Design the base of a hand-cranked tilting table for jig borers; expect coolant and chips. Zero is mid-sole; x follows the tilt axis, 168 mm up.

- Cradle: x ±139, sweeps 130 mm below the axis, open toward +y. Level, it overhangs the front at z 89.
- Trunnion flanges: 99.6 mm with wiper rings, one in each cheek.
- Left housing: 100 mm spigot, 130 mm flange at x -178, six M6 on R57.
- Right cover: 185 mm spigot, 204 mm flange at x 202, eight M5 on R97.5.
- Tilt wheel: 184 mm, x 152 to 172.
- Worm sleeve: 50 mm, along y at x 161, z 62, from y 60 to its collar face at -122; two M6 adjusting screws from the right at y -100, z 62 ±20.5. Its collar: two M6 on R34 about x 162, z 62, on a line 40 degrees from upright, the upper one toward the cradle.
- M12 T-bolts at y ±100.

It carries 160 kg and 150 N m. We need 30 a year.

Cheeks, trough and gear room have to stay in line under 160 kg, so they are one piece of grey iron, which also damps the cut. It is sand-cast sole down, with 1.2 degrees of draft and 3 mm of stock.

The trough's 133 mm radius clears the cradle's sweep by 3 mm, and the front wall stops at 86 mm, 3 mm under the overhang. The gear room is 192 mm across, 4 mm clear round the wheel. Its 185 mm mouth lets the wheel in from outside, and at least 6 mm of wall remains toward the cradle.

The trunnion bores are honed in line and open with 20 degree lead-ins, so that the wiper rings go in uncut. The left ring also slides over the mouth of the 5 mm grease hole at x -154.5, which would nick it if left sharp: that edge is rounded by 0.5 mm before the bore is honed. Pockets in the sole save about 6 kg. Chips and coolant fall through a 200 x 60 mm window and six 7 mm drains. On a machine table with T-slots 100 mm apart they would get no further with a plain sole, which shuts the window and the pocket under the drains all round. So the sole has a groove 14 mm wide and 5 mm deep at x 0, from y -25 to 25, which runs into both and lets the coolant into the table's slot under the key slot; chips have to be raked out of the window. Cut outer edges are broken by 0.5 mm.

The model, in FreeCAD:

```python
"""Base."""

import math
import FreeCAD as App
import Part
from FreeCAD import Vector

COARSE = {3: 0.5, 4: 0.7, 5: 0.8, 6: 1, 8: 1.25, 10: 1.5, 12: 1.75}
AXIS_Z = 168  # tilt axis above the sole
TILT_WORM_X = 162
EDGE = 0.5  # broken edges
LEAD_IN = 1
DRAFT = 1.2
LEAN = math.tan(math.radians(DRAFT))
STOCK = 3  # machining allowance of the castings
CAST_R = 3  # inside corners of the castings
MODULE = 2
TEETH = 90
WORM_D = 32
WHEEL_D = MODULE * TEETH
CENTRES = (WORM_D + WHEEL_D) / 2
BED_LEFT, BED_FRONT, BED_BACK, BED_TOP, BED_CORNER = -192, -117, 126, 86, 10
BASE_RIGHT = 202
BLOCK_LEFT, BLOCK_BACK, BLOCK_TOP, BLOCK_CORNER = 126, 136, 95, 6  # the housing of the tilt worm
TILT_FACE = 122  # its machined front, before the tilt axis
TROUGH_R, TROUGH_LEFT, TROUGH_FILLET = 133, -124, 10
FLOOR_Z = AXIS_Z - TROUGH_R
WINDOW_W, WINDOW_FRONT, WINDOW_BACK = 200, 20, 80
CHEEK_IN, LEFT_CHEEK_OUT, LEFT_CHEEK_R, LEFT_CHEEK_FLARE = 141, 184, 74, 4
CHEEK_BORE, LEFT_SEAT_X, LEFT_SEAT_D = 100, 178, 131
CAST_EDGE = 4
GEAR_ROOM_D, GEAR_ROOM_FROM, GEAR_ROOM_TO, GEAR_MOUTH_D = 192, 151, 180, 185
SOLE_POCKETS = [(-176, -138, -94, -20, 62), (-176, -138, 20, 110, 62), (-114, 114, -76, -18, 22), (138, 190, -50, -18, 22), (138, 190, 18, 70, 22), (138, 190, 84, 122, 70)]  # x, x, y, y, depth
DRAIN_D, DRAIN_XS, DRAIN_YS = 7, (-95, 0, 95), (-30, -62)  # out of the trough
STUD_R, STUD_ANGLES = 82, (0, 60, 120, 180)  # for the fixture's studs, plugged afterwards
FOOT_T = 24
GROOVE_TOP, GROOVE_Y, GROOVE_FROM, GROOVE_TO = 41, -106, -172, 108  # for clamps along the front
ARCH_W, ARCH_TOP, ARCH_Y, ARCH_R = 56, 50, -84, 12
BOLT_SLOT_W, FRONT_BOLT_Y = 14, -100  # for M12 T-bolts
BACK_BOLT_XS, BACK_BOLT_Y, BOLT_SEAT_W, BOLT_SEAT_Y, BOLT_SEAT_Z = (-84, 0, 84), -FRONT_BOLT_Y, 34, 86, 32  # T-slots at a pitch of 50 or 100, ISO 299
KEY_SLOT_W, KEY_SLOT_DEPTH, KEY_SCREW_X = 14, 5, 160  # for DIN 6322 locating keys and their M6 screws
DRAIN_GROOVE_L = 50  # across the key slot and cut like it, from the drains' pocket to the window
PLATE_W = 66
PLATE_H = 20
PLATE_Z = 66
PLATE_Y = -113.5
PLATE_SCREW_X = 28
CRADLE_SIDE = 139
TRUNNION_FLANGE_T = 13
WIPER_LEAD_L, WIPER_LEAD_ANGLE = 2, 20  # lead-in of the cheeks' bores, ISO 3601-2
WIPER_MOUTH_D = CHEEK_BORE + 2 * WIPER_LEAD_L * math.tan(math.radians(WIPER_LEAD_ANGLE))
LEFT_SCREW_R = 57
DRUM_D = 212
BEARING_SCREW_R = 97.5
SEAT_D = 50
ECCENTRIC = 1
SHOULDER_D = 56
SHOULDER_T = 4
NOTCH_BACK = 6
SET_SCREW_Y = 20.5
COLLAR_SCREW_R = 34
BORE_END = -66
COLLAR_ANGLE = 40  # the line of the collar's screws
STOP_SCREWS = ((100, -1), (100, 1))  # each one's z, and its side of the sleeve; in the base's right end
POINT = 0.3  # a drill's point, in diameters


def plane(origin, x_dir, z_dir):
    x, z = Vector(*x_dir), Vector(*z_dir)
    return App.Placement(Vector(*origin), App.Rotation(x, z.cross(x), z, "ZXY"))


def shifted(frame, x, y, z):
    return frame * App.Placement(Vector(x, y, z), App.Rotation())


def placed(shape, frame):
    return shape.transformed(frame.toMatrix())


def middle(edge):
    return edge.valueAt((edge.FirstParameter + edge.LastParameter) / 2)


def gap(point, shape):
    return Part.Vertex(point).distToShape(shape)[0]


def keep(shape, point, normal):
    """What lies on this side of a plane."""
    side = Part.makeBox(2000, 2000, 1000, Vector(-1000, -1000, 0))
    side.Placement = App.Placement(point, App.Rotation(Vector(0, 0, 1), normal))
    return shape.common(side)


def polar(r, angles):
    return [(r * math.cos(math.radians(a)), r * math.sin(math.radians(a))) for a in angles]


def ring_of(r, count, start=0):
    return polar(r, [start + 360 * k / count for k in range(count)])


def below(z):
    """Looks down, with x as in the piece."""
    return plane((0, 0, z), (1, 0, 0), (0, 0, -1))


def facing_front(y):
    """Looks at the front, with x as in the piece and y upward."""
    return plane((0, y, 0), (1, 0, 0), (0, -1, 0))


def turned(corners):
    """A turned piece from corners (diameter, z); a third number chamfers that corner, or rounds it if negative."""
    points, arcs = [Vector(c[0] / 2, 0, c[1]) for c in corners], {}
    path = []
    for k, (corner, p) in enumerate(zip(corners, points)):
        size = corner[2] if len(corner) > 2 else 0
        if not size:
            path.append(p)
            continue
        a, b = (points[k - 1] - p).normalize(), (points[(k + 1) % len(points)] - p).normalize()
        if size < 0:
            arcs[len(path)] = p + (a + b) * (-size * (1 - math.sqrt(0.5)))
        path += [p + a * abs(size), p + b * abs(size)]
    edges = []
    for k, p in enumerate(path):
        q = path[(k + 1) % len(path)]
        curve = Part.Arc(p, arcs[k], q) if k in arcs else Part.LineSegment(p, q)
        edges.append(curve.toShape())
    return Part.Face(Part.Wire(edges)).revolve(Vector(0, 0, 0), Vector(0, 0, 1), 360)


def hole(d, depth, thread=None, sink=None, cone=None, through=False, proud=0, edge=0):
    """What a hole takes away, from z = 0 downward.

    thread: diameter, depth
    sink: counterbore: diameter, depth
    cone: countersink diameter
    proud: how far metal may stand over the plane
    edge: by which a counterbore's mouth is broken
    """
    top = proud + 1
    corners = [(0, top)]
    start = top
    if sink:
        start = -sink[1]
        mouth = sink[0] + 2 * edge
        corners.append((mouth, top))
        if edge:
            corners += [(mouth, 0), (sink[0], -edge)]
        corners.append((sink[0], start))
    width = thread[0] if thread else d
    if cone:
        corners += [(cone, top), (cone, 0), (width, (width - cone) / 2)]
    else:
        corners.append((width, start))
    if thread and thread[1] < depth:
        corners += [(width, -thread[1]), (d, -thread[1])]
        width = d
    if through:
        corners += [(width, -depth - 0.5), (0, -depth - 0.5)]
    else:
        corners += [(width, -depth), (0, -depth - POINT * width)]
    return turned(corners)


def tapped(m, depth, pitch=None, drill=None, through=False, **more):
    pitch = pitch or COARSE[m]
    return hole(round(m - pitch + 0.01, 1), drill or (depth if through else depth + 3 * pitch), (m, depth), through=through, **more)


def port(m, depth, way, pitch=None, seat=12, proud=3):
    """A tapped grease or drain port under a spot face."""
    return tapped(m, depth, pitch, drill=way, sink=(seat, 0), proud=proud)


def rounded(x0, x1, y0, y1, r, top_r=None):
    """A rectangle with round corners; the upper two can have their own radius."""
    t = r if top_r is None else top_r
    centres = [(x1 - t, y1 - t, t), (x0 + t, y1 - t, t), (x0 + r, y0 + r, r), (x1 - r, y0 + r, r)]
    arcs = [Part.makeCircle(radius, Vector(x, y, 0), Vector(0, 0, 1), 90 * k, 90 * k + 90) for k, (x, y, radius) in enumerate(centres)]
    edges = []
    for arc, following in zip(arcs, arcs[1:] + arcs[:1]):
        edges += [arc, Part.makeLine(arc.valueAt(arc.LastParameter), following.valueAt(following.FirstParameter))]
    return Part.Wire(edges)


def slot(p, q, r):
    """A slot between these two centres."""
    along = (q - p).normalize() * r
    side = Vector(-along.y, along.x, 0)
    return Part.Wire([Part.LineSegment(p - side, q - side).toShape(), Part.Arc(q - side, q + along, q + side).toShape(),
                      Part.LineSegment(q + side, p + side).toShape(), Part.Arc(p + side, p - along, p - side).toShape()])


def prism(outline, amount):
    return Part.Face(outline).extrude(Vector(0, 0, amount))


def is_square(face, other, p, planes):
    """Whether p is on an outside edge of a face in one of these planes, where the next face falls away by 60 degrees or more."""
    if not isinstance(face.Surface, Part.Plane):
        return False
    for origin, normal in planes:
        if face.normalAt(0, 0).getAngle(normal) < math.radians(0.01) and abs((p - origin).dot(normal)) < 0.01:
            u, v = other.Surface.parameter(p)
            beside = other.normalAt(u, v)
            outward = beside - normal * beside.dot(normal)
            if beside.getAngle(normal) > math.radians(60) and gap(p + outward * 0.01, face) > 0.001:
                return True
    return False


def square_edges(part, planes):
    found = []
    for edge in part.Edges:
        if edge.Degenerated:
            continue
        faces = part.ancestorsOfType(edge, Part.Face)
        if any(is_square(face, other, middle(edge), planes) for face, other in zip(faces, faces[::-1])):
            found.append(edge)
    return found


TILT_WORM = plane((TILT_WORM_X, 0, AXIS_Z - CENTRES), (0, 0, 1), (0, -1, 0))
RIGHT_CHEEK = plane((BASE_RIGHT, 0, AXIS_Z), (0, 1, 0), (1, 0, 0))
LEFT_CHEEK = plane((-LEFT_SEAT_X, 0, AXIS_Z), (0, -1, 0), (-1, 0, 0))
PLATE_SEAT = plane((0, PLATE_Y, PLATE_Z), (1, 0, 0), (0, -1, 0))
BEARING_POINTS, LEFT_POINTS = ring_of(BEARING_SCREW_R, 8, 22.5), ring_of(LEFT_SCREW_R, 6, 30)
PLATE_POINTS = [(-PLATE_SCREW_X, 0), (PLATE_SCREW_X, 0)]


def sleeve_seat():
    seat = turned([(0, BORE_END), (SEAT_D, BORE_END), (SEAT_D, TILT_FACE - SHOULDER_T, LEAD_IN), (SHOULDER_D + 0.5, TILT_FACE - SHOULDER_T),
                   (SHOULDER_D + 0.5, TILT_FACE + 1), (0, TILT_FACE + 1)])
    return placed(seat, shifted(TILT_WORM, 0, ECCENTRIC, 0))


def drafted_block(x0, x1, y0, y1, top, corner, edge, draft=DRAFT):
    inset = (top + STOCK) * math.tan(math.radians(draft))
    foot = rounded(x0, x1, y0, y1, corner)
    head = rounded(x0 + inset, x1 - inset, y0 + inset, y1 - inset, corner - inset)
    foot.translate(Vector(0, 0, -STOCK))
    head.translate(Vector(0, 0, top))
    block = Part.makeLoft([foot, head], True, True)
    if edge:
        block = block.makeFillet(edge, [e for e in block.Edges if e.CenterOfMass.z > top - 0.01])
    return block


def cheek(x0, x1, r, flare, foot_z):
    """An upright with a round top about the tilt axis."""
    (y, rise), = polar(r, [flare])
    foot = y + (AXIS_Z + rise - foot_z) * math.tan(math.radians(flare))
    x = x0 - 1
    left, right = Vector(x, -y, AXIS_Z + rise), Vector(x, y, AXIS_Z + rise)
    sides = Part.makePolygon([left, Vector(x, -foot, foot_z), Vector(x, foot, foot_z), right])
    crown = Part.Arc(right, Vector(x, 0, AXIS_Z + r), left).toShape()
    upright = Part.Face(Part.Wire(sides.Edges + [crown])).extrude(Vector(x1 - x0 + 2, 0, 0))
    upright = keep(upright, Vector(x0, 0, BED_TOP), Vector(1, 0, -LEAN))
    upright = keep(upright, Vector(x1, 0, BED_TOP), Vector(-1, 0, -LEAN))
    return upright.makeFillet(CAST_EDGE, [e for e in upright.Edges if e.CenterOfMass.z > foot_z + 1 and e.BoundBox.XLength < 10])


def trough():
    """The room that the cradle swings in."""
    start, end = Vector(BED_LEFT, 0, FLOOR_Z), Vector(BED_LEFT, -TROUGH_R, AXIS_Z)
    sides = Part.makePolygon([start, Vector(BED_LEFT, 2 * BED_BACK, FLOOR_Z), Vector(BED_LEFT, 2 * BED_BACK, AXIS_Z), end])
    half = TROUGH_R * math.sqrt(0.5)
    round_front = Part.Arc(end, Vector(BED_LEFT, -half, AXIS_Z - half), start).toShape()
    room = Part.Face(Part.Wire(sides.Edges + [round_front])).extrude(Vector(BASE_RIGHT - BED_LEFT, 0, 0))
    room = keep(room, Vector(TROUGH_LEFT, 0, FLOOR_Z), Vector(1, 0, 2 * LEAN))
    return room.makeFillet(TROUGH_FILLET, [e for e in room.Edges if e.CenterOfMass.x < TROUGH_LEFT + 1 and e.CenterOfMass.z < AXIS_Z - 1
                                           and e.CenterOfMass.y < 2 * BED_BACK - 1])


def cast_on(base, piece, r):
    """Adds a piece and rounds the corners where it meets the base."""
    whole = base.fuse(piece).removeSplitter()
    old = Part.makeCompound([e for e in base.Edges + piece.Edges if not e.Degenerated])
    return whole.makeFillet(r, [e for e in whole.Edges if not e.Degenerated and e.CenterOfMass.z > 0 and gap(middle(e), old) > 0.001])


def base_casting():
    """The base as moulded, before the cores take out the gear room and the pockets of the sole."""
    bed, room = drafted_block(BED_LEFT, TILT_WORM_X, BED_FRONT, BED_BACK, BED_TOP, BED_CORNER, CAST_EDGE), trough()
    base = keep(bed.cut(room), Vector(CHEEK_IN, 0, 0), Vector(-1, 0, 0))
    skin = bed.Shells[0]
    base = base.makeFillet(CAST_R, [e for e in base.Edges if not e.Degenerated and max(gap(middle(e), room), gap(middle(e), skin)) < 0.001])
    base = cast_on(base, drafted_block(BLOCK_LEFT, BASE_RIGHT + 50, -TILT_FACE - STOCK - LEAN * BLOCK_TOP, BLOCK_BACK, BLOCK_TOP, BLOCK_CORNER, CAST_EDGE), CAST_R)
    base = cast_on(base, cheek(-LEFT_CHEEK_OUT, -CHEEK_IN, LEFT_CHEEK_R, LEFT_CHEEK_FLARE, BED_TOP - 5), CAST_R - 1)
    base = cast_on(base, cheek(CHEEK_IN, BASE_RIGHT + 30, DRUM_D / 2, DRAFT, BLOCK_TOP - 5), CAST_R)
    return base.cut(drafted_block(-WINDOW_W / 2, WINDOW_W / 2, WINDOW_FRONT, WINDOW_BACK, BED_TOP, 12, 0, -2))  # chips and coolant fall through


def sole_pockets():
    return [drafted_block(*pocket, 10, 5, 2) for pocket in SOLE_POCKETS]


def gear_room(mouth, inner_bore, out):
    """The room of the tilt wheel with its two openings, about the z axis of the right cheek."""
    a, b = GEAR_ROOM_FROM - BASE_RIGHT, GEAR_ROOM_TO - BASE_RIGHT
    inside = CHEEK_IN - 3 - BASE_RIGHT
    room = turned([(0, inside), (inner_bore, inside), (inner_bore, a), (GEAR_ROOM_D, a, -CAST_R), (GEAR_ROOM_D, b, -CAST_R), (mouth, b), (mouth, out), (0, out)])
    return placed(room, RIGHT_CHEEK)


def base_back(y, x, z):
    return plane((x, y, z), (-1, 0, 0), (0, 1, 0))


GREASE_X = -CRADLE_SIDE - TRUNNION_FLANGE_T - 2.5
BASE_HOLES = [
    # drain holes
    (below(22), [(x, -y) for x in DRAIN_XS for y in DRAIN_YS], hole(DRAIN_D, 36, cone=DRAIN_D + 2 * EDGE, through=True)),
    # stud holes
    (shifted(RIGHT_CHEEK, 0, 0, GEAR_ROOM_FROM - BASE_RIGHT), polar(STUD_R, STUD_ANGLES), tapped(8, GEAR_ROOM_FROM - CHEEK_IN, through=True)),
    # key screws
    (below(KEY_SLOT_DEPTH), [(-KEY_SCREW_X, 0), (KEY_SCREW_X, 0)], tapped(6, 14)),
    # collar screws
    (shifted(TILT_WORM, 0, 0, TILT_FACE), ring_of(COLLAR_SCREW_R, 2, COLLAR_ANGLE), tapped(6, 13)),
    # name plate screws
    (PLATE_SEAT, PLATE_POINTS, tapped(3, 7)),
    # bearing cover screws
    (RIGHT_CHEEK, BEARING_POINTS, tapped(5, 13)),
    # sleeve stop screws, the two that turn the eccentric sleeve
    (plane((BASE_RIGHT, 0, AXIS_Z - CENTRES), (0, -1, 0), (1, 0, 0)), [(z, side * SET_SCREW_Y) for z, side in STOP_SCREWS],
     tapped(6, BASE_RIGHT - TILT_WORM_X + ECCENTRIC - NOTCH_BACK - 1, through=True, sink=(6.6, 11), edge=EDGE)),
    # bearing housing screws
    (LEFT_CHEEK, LEFT_POINTS, tapped(6, 15)),
    # nipple of the left trunnion
    (base_back(LEFT_CHEEK_R - 1, GREASE_X, AXIS_Z), [(0, 0)], port(6, 8, 25)),
    # nipple of the tilt wheel
    (base_back(DRUM_D / 2 - 1, TILT_WORM_X, AXIS_Z), [(0, 0)], port(6, 8, 12)),
    # level plug
    (base_back(DRUM_D / 2, TILT_WORM_X, BLOCK_TOP + 14), [(0, 0)], port(10, 11, 38, 1, 16)),
]


def front_reliefs():
    """The clamping groove with the arch over the front bolt, and the name plate's seat."""
    r = (GROOVE_TOP - FOOT_T) / 2
    groove = slot(Vector(GROOVE_FROM + r, FOOT_T + r, 0), Vector(GROOVE_TO - r, FOOT_T + r, 0), r)
    arch = rounded(-ARCH_W / 2, ARCH_W / 2, FOOT_T, ARCH_TOP, 6.5, ARCH_R)
    w, h = PLATE_W / 2 + 2, PLATE_H / 2 + 2
    seat = rounded(-w, w, PLATE_Z - h, PLATE_Z + h, 4.5)
    groove, arch, seat = [placed(prism(outline, TILT_FACE + floor), facing_front(floor))
                          for outline, floor in [(groove, GROOVE_Y), (arch, ARCH_Y), (seat, PLATE_Y)]]
    return [groove.fuse(arch).removeSplitter(), seat]


def bolt_slots():
    return [prism(slot(Vector(x, y, 0), Vector(x, y + way * 40, 0), BOLT_SLOT_W / 2), FLOOR_Z)
            for x, y, way in [(0, FRONT_BOLT_Y, -1)] + [(x, BACK_BOLT_Y, 1) for x in BACK_BOLT_XS]]


def bolt_seats():
    """Flats for the washers of the back bolts."""
    w = BOLT_SEAT_W / 2 + 4
    return [placed(prism(rounded(x - w, x + w, BOLT_SEAT_Z, BOLT_SEAT_Z + 30, 6.5), BOLT_SEAT_Y - BLOCK_BACK), facing_front(BOLT_SEAT_Y)) for x in BACK_BOLT_XS]


def key_slots():
    along = Part.makeBox(2 * BASE_RIGHT + 10, KEY_SLOT_W, KEY_SLOT_DEPTH, Vector(-BASE_RIGHT - 5, -KEY_SLOT_W / 2, 0))
    across = Part.makeBox(KEY_SLOT_W, DRAIN_GROOVE_L, KEY_SLOT_DEPTH, Vector(-KEY_SLOT_W / 2, -DRAIN_GROOVE_L / 2, 0))  # lets the coolant out
    return along.fuse(across).removeSplitter()


BASE_FACES = [  # the faces whose cut edges a hand meets, each with a point and its normal
    (Vector(0, 0, 0), Vector(0, 0, -1)),  # sole
    (Vector(BASE_RIGHT, 0, AXIS_Z), Vector(1, 0, 0)),  # right
    (Vector(0, -TILT_FACE, 0), Vector(0, -1, 0)),  # collar
    (Vector(0, BED_FRONT, -STOCK), Vector(0, -1, LEAN).normalize()),  # front
    (Vector(0, BED_BACK, -STOCK), Vector(0, 1, LEAN).normalize()),  # back
    (Vector(BED_LEFT, 0, -STOCK), Vector(-1, 0, LEAN).normalize()),  # left
    (Vector(-LEFT_CHEEK_OUT, 0, BED_TOP), Vector(-1, 0, LEAN).normalize()),  # left cheek
]
CHEEK_MOUTHS = [shifted(RIGHT_CHEEK, 0, 0, GEAR_ROOM_FROM - BASE_RIGHT), LEFT_CHEEK]  # where the trunnions' wipers go in


def base_milled():
    """The base before its edges are broken and its holes drilled."""
    base = base_casting().cut(sole_pockets())
    # sole, right end and the collar's face
    base = base.common(Part.makeBox(BASE_RIGHT - BED_LEFT + 10, TILT_FACE + BLOCK_BACK + 10, 300, Vector(BED_LEFT - 10, -TILT_FACE, 0)))
    bore_l = LEFT_SEAT_X - CHEEK_IN + 1
    cuts = [gear_room(GEAR_MOUTH_D, CHEEK_BORE, 1),
            placed(Part.makeCylinder(LEFT_SEAT_D / 2, 10), LEFT_CHEEK),
            placed(Part.makeCylinder(CHEEK_BORE / 2, bore_l, Vector(0, 0, -bore_l)), LEFT_CHEEK),
            sleeve_seat()]
    for piece in cuts + front_reliefs() + bolt_seats() + bolt_slots() + [key_slots()]:
        base = base.cut(piece)
    return base


def make_base():
    base = base_milled()
    base = base.makeChamfer(EDGE, square_edges(base, BASE_FACES))
    lead_in = Part.makeCone(CHEEK_BORE / 2, WIPER_MOUTH_D / 2, WIPER_LEAD_L, Vector(0, 0, -WIPER_LEAD_L))
    for mouth in CHEEK_MOUTHS:
        base = base.cut(placed(lead_in, mouth))
    for frame, points, shape in BASE_HOLES:
        base = base.cut([placed(shape, shifted(frame, x, y, 0)) for x, y in points])
    mouth = Vector(GREASE_X, CHEEK_BORE / 2, AXIS_Z)
    return base.makeFillet(EDGE, [e for e in base.Edges if not e.Degenerated and (e.BoundBox.Center - mouth).Length < 5])  # the left trunnion's wiper slides over it


result = make_base()
Part.show(result)
```
